- Shows the charge of a battery pack: brings the light of four small lamps to the outside of its case.
- Datum: the board's face, at the middle of the lamp row.
- Lamps: four in a row at 3.0 mm pitch, less than 1.2 mm high.
- The case's wall lies from 5.8 to 6.8 mm above the board, with a 1.7 mm round hole over each lamp. The case closes in two halves along the row of holes.
- A push button's flange begins 8.8 mm to one side of the datum.
- No glue or screws if it can be avoided; it must not rattle out or press on the lamps.
- 100,000 a year.

Four separate light pipes would be tiny to handle, so one clear bar carries four tips. It is moulded in PC, which is clear and tough.

Two feet, one at each end, stand on the board and hold the bar 1.2 mm off it, clear of the lamps. The bar is 14.4 mm long, which stays short of the button. Its shoulder at 5.4 mm lies 0.4 mm under the case's wall, so board and wall trap it without any fastening.

The tips end at 6.8 mm, flush with the outside. Each is 1.1 x 1.2 mm, or 1.63 across its corners, and so fits the 1.7 mm round hole. The piece is a flat shape 1.2 mm thick, which makes the simplest mould.

The common bar has a price: some light of one lamp leaks into the next tip.

CAD program (FreeCAD, mm):

```python
"""Light guide. Stands on the pack's board, over its four lamps; x runs along the row, y straight up from the board's face."""

import FreeCAD as App
import Part
from FreeCAD import Vector

LAMP_PITCH = 3.0


def outline(points, z):
    corners = [Vector(x, y, z) for x, y in points]
    return Part.Face(Part.makePolygon(corners + corners[:1]))


body, tip = 5.4, 6.8
pips = [p for k in range(4) for x in [(1.5 - k) * LAMP_PITCH] for p in ((x + 0.55, body), (x + 0.55, tip), (x - 0.55, tip), (x - 0.55, body))]
guide = outline([(-7.2, 0), (-6, 0), (-6, 1.2), (6, 1.2), (6, 0), (7.2, 0), (7.2, body), *pips, (-7.2, body)], -0.6).extrude(Vector(0, 0, 1.2))

result = guide
Part.show(result)
```
